Hip-pitch and knee joints of a walking robot each report their angle through a potentiometer on the joint's axis. Something must hold it inside the joint's housing. The robot has four such joints, and one robot is built a year.

Datum: the joint's axis.

- The housing's back wall is parallel to the axis, 11 mm from it, with one 3.4 mm hole for an M3 screw level with the axis.
- The potentiometer is 12.5 mm square and 8 mm deep. It seats against a panel square to the axis, 11.4 mm along from that hole, with its body on the hole's side. Its M6 bush is 5 mm long and takes a 2 mm nut.
- The shaft drives through a coupling that accepts 0.7 mm of offset and 2 degrees.
- In the hip, tie bars pass above; stay within 9 mm of the axis in height.
- Load: only the sensor's friction and the pull of a light plug.

With so little load, a small angle on one screw is enough. The coupling forgives the play of a clearance hole, but one screw doesn't stop the bracket from swinging about it: 1.8 degrees would use up the whole 0.7 mm at the coupling's middle, 21.7 mm from the screw. Line up the coupling's two hubs by eye before tightening the screw; then no dowel or second screw is needed.

It is 2 mm 5052, laser-cut and folded once. The foot lies flat on the housing's wall, with its 3.4 mm hole 11.4 mm from the panel's seating face. The panel has a 6.2 mm hole for the M6 bush. Two millimetres of sheet plus the 2 mm nut use 4 of the bush's 5 mm of thread.

The bracket is 16 mm high, which backs the whole 12.5 mm body and stays 1 mm inside the height allowed on either side. It is symmetrical about the axis in height, so turned over it also fits joints of the opposite hand.

The model, in build123d:

```python
"""Sensor bracket. Holds the potentiometer on the joint's axis, which is x; its foot lies on the housing's back wall, at +y."""

from build123d import *

SHEET, BEND = 2, 2  # all sheet, and its inside bend radius
SLIM = 12
M3_HOLE = 3.4
STUB_IN = 0.5
POT_BUSH_L = 5
POT_HOLE = 6.2
COUPLING_HUB = 3
COUPLING_DISC = 3
COUPLING_GAP = 0.3
COUPLING_L = 2 * (COUPLING_HUB + COUPLING_GAP) + COUPLING_DISC
POT_REACH = POT_BUSH_L + 0.5 + COUPLING_L  # from the potentiometer's seat to the shoulder of the joint's axle, at the coupling's far end
POT_SEAT = STUB_IN + POT_REACH
HOUSING_X = 21
HOUSING_BACK = 13
SENSOR_X, SENSOR_W, SENSOR_FOOT, SENSOR_SCREW = HOUSING_X - SHEET - POT_SEAT, 16, 12, 8
UPRIGHT_X = 96
TORSO_W = 2 * UPRIGHT_X + SLIM
Z = Vector(0, 0, 1)


def folded(*corners):
    """The section of a sheet folded square, whose middle runs through these corners."""
    points = [Vector(corner) for corner in corners]
    lefts = [Z.cross(b - a).normalized() * (SHEET / 2) for a, b in zip(points, points[1:])]
    shifts = [lefts[0], *(a + b for a, b in zip(lefts, lefts[1:])), lefts[-1]]
    with BuildSketch() as section:
        Polygon(*[p - s for p, s in zip(points, shifts)], *[p + s for p, s in zip(points, shifts)][::-1], align=None)
        for point, before, after in zip(points[1:], lefts, lefts[1:]):
            inward = (before + after) * (1 if before.cross(after).Z > 0 else -1)
            fillet(section.vertices().sort_by_distance(point - inward)[0], BEND + SHEET)
            fillet(section.vertices().sort_by_distance(point + inward)[0], BEND)
    return section.sketch


def drill(plane, diameter, points, depth=None):
    """Holes square to a plane: right through, or so deep behind it."""
    with BuildSketch(plane) as holes:
        with Locations(*points):
            Circle(diameter / 2)
    extrude(holes.sketch, amount=-depth if depth else TORSO_W, both=not depth, mode=Mode.SUBTRACT)


x, y = SENSOR_X + SHEET / 2, HOUSING_BACK - 1.5 * SHEET
with BuildPart() as bracket:
    extrude(folded((x, -SENSOR_W / 2), (x, y), (-SENSOR_FOOT, y)), amount=SENSOR_W / 2, both=True, dir=Z)
    drill(Plane.YZ, POT_HOLE, [(0, 0)])
    drill(Plane.XZ, M3_HOLE, [(-SENSOR_SCREW, 0)])

result = bracket.part
```
